Birds of 15 to 40 g need a foothold across the front of a wooden feeder, between two sides 248 mm apart. Each side offers a blind hole 8 mm across and 3 mm deep. From the holes' common axis, the feeder's front plane is 8.5 mm forward, the top of a drawer face is 10 mm down, and a trough wall is 25.5 mm to the rear. At least 15 mm must stay open towards that wall for falling husks. The keeper may lean on the middle with 100 N. Birds gnaw the piece, so it can't be coated. 2,000 are made a year.

A hand, not a bird, sets the diameter. With 100 N at the middle of 248 mm the moment is 6,200 N·mm. An 8 mm rod would fit the holes directly but reach 123 MPa, more than beech stands. Stock 14 mm beech rod sees 23 MPa. It also leaves 18.5 mm for husks and stays 1.5 mm behind the front plane.

The rod is cut to length and a tenon is turned on each end, 7.9 mm across for a 0.1 mm glue fit. The tenons are 2.8 mm long, so the shoulders meet the sides before the tenons touch bottom. A 0.5 mm chamfer leads them in.

At 50 N an end, the tenon bears on its hole over the 2.3 mm behind the chamfer, at 50 / (7.9 × 2.3) = 2.8 MPa. The wood is left bare.

CAD program (CadQuery, mm):

```python
"""Perch."""

import cadquery as cq

WIDTH = 260
PLY = 6
HOUSING = 3  # depth of all rebates, housings and mortises
INSIDE = WIDTH - 2 * PLY
PERCH_D = 14
MORTISE_D = 8
TENON_D = MORTISE_D - 0.1
TENON_L = HOUSING - 0.2
TENON_CHAMFER = 0.5

# A round tenon on each end sits in the side's mortise
perch = (
    cq.Workplane("XY")
    .circle(PERCH_D / 2)
    .extrude(INSIDE / 2, both=True)
    .union(
        cq.Workplane("XY")
        .circle(TENON_D / 2)
        .extrude(INSIDE / 2 + TENON_L, both=True)
    )
    .faces("<Z or >Z")
    .edges()
    .chamfer(TENON_CHAMFER)
)

result = perch
```
